Where a fixed rod enters a sliding gripper jaw, an O-ring seals it. This part keeps that O-ring in its place. Depths are from the jaw's inner face.

1. Seat in the jaw: 9.2 mm diameter, 2.5 mm deep, in hardened steel.
2. Behind the seat lies the O-ring, of 1.5 mm cord, in a space of 8.65 mm diameter and 2 mm length. A worn one must come out with this part left in place.
3. Rod: 6 mm, polished. The jaw has its own guides, so the rod must not be touched.
4. When shut, the jaw's face stops 0.5 mm from the hub. There the rod has a flange of 7.2 mm diameter, 0.4 mm thick, that tapers at 45° to 6 mm.
5. Air at up to 8 bar behind the O-ring; 1,800 a year.

Despite its name this bush guides nothing. It is one wall of the seal's groove, so the bore is turned to 6.25 mm. The press in the seat closes it by about 0.03 mm, and it then clears the rod by about 0.11 mm all round. That gap is small enough to hold back the O-ring at 8 bar, yet a worn ring can be picked out through the bore.

I turn it from phosphor bronze, which won't score the polished rod if they ever touch. The outside is 9.24 mm, a 0.04 mm press in the seat, and a 0.15 mm chamfer leads it in. At 2.5 mm long it ends flush with the jaw.

On the hub side the bore opens at 45° to 7.65 mm. Without that mouth, the rod's flange would meet the bush before the jaw was fully shut.

CAD program (build123d, mm):

```python
"""Rod bush."""

from math import radians, tan
from build123d import *

DRILL_POINT = 140
LEAD_IN = 0.3
BUSH_D, BUSH_L, BUSH_PRESS, BUSH_MOUTH = 9.2, 2.5, 0.04, 0.7  # the mouth clears the rod's flange
BUSH_BORE = 6.25  # the jaw has its own guides; the bush is one wall of the seal's groove, and clears the rod


def point_length(d):
    return d / 2 / tan(radians(DRILL_POINT / 2))


ON_BASE = (Align.CENTER, Align.CENTER, Align.MIN)


def from_below(points, z):
    return Locations(*[Pos(x, y, z) * Rot(180, 0, 0) for x, y in points])


class Drilled(BasePartObject):
    """A hole along -z in steps of (diameter, depth), with a 90 degree mouth and the drill's point."""

    def __init__(self, *steps, mouth=0, point=True):
        first = steps[0][0]
        rim, top = [(0, 0), (max(mouth, first) / 2, 0)], max(mouth - first, 0) / 2
        for d, depth in steps:
            rim += [(d / 2, top), (d / 2, depth)]
            top = depth
        rim.append((0, top + point * point_length(steps[-1][0])))
        section = Face(Wire.make_polygon([(r, 0, -z) for r, z in dict.fromkeys(rim)]))
        super().__init__(Solid.revolve(section, 360, Axis.Z), mode=Mode.SUBTRACT)


with BuildPart() as bush:
    Cylinder((BUSH_D + BUSH_PRESS) / 2, BUSH_L, align=ON_BASE)
    chamfer(bush.edges().group_by(Axis.Z)[-1], LEAD_IN / 2)
    with from_below([(0, 0)], 0):
        Drilled((BUSH_BORE, BUSH_L), mouth=BUSH_BORE + 2 * BUSH_MOUTH)

result = bush.part
```
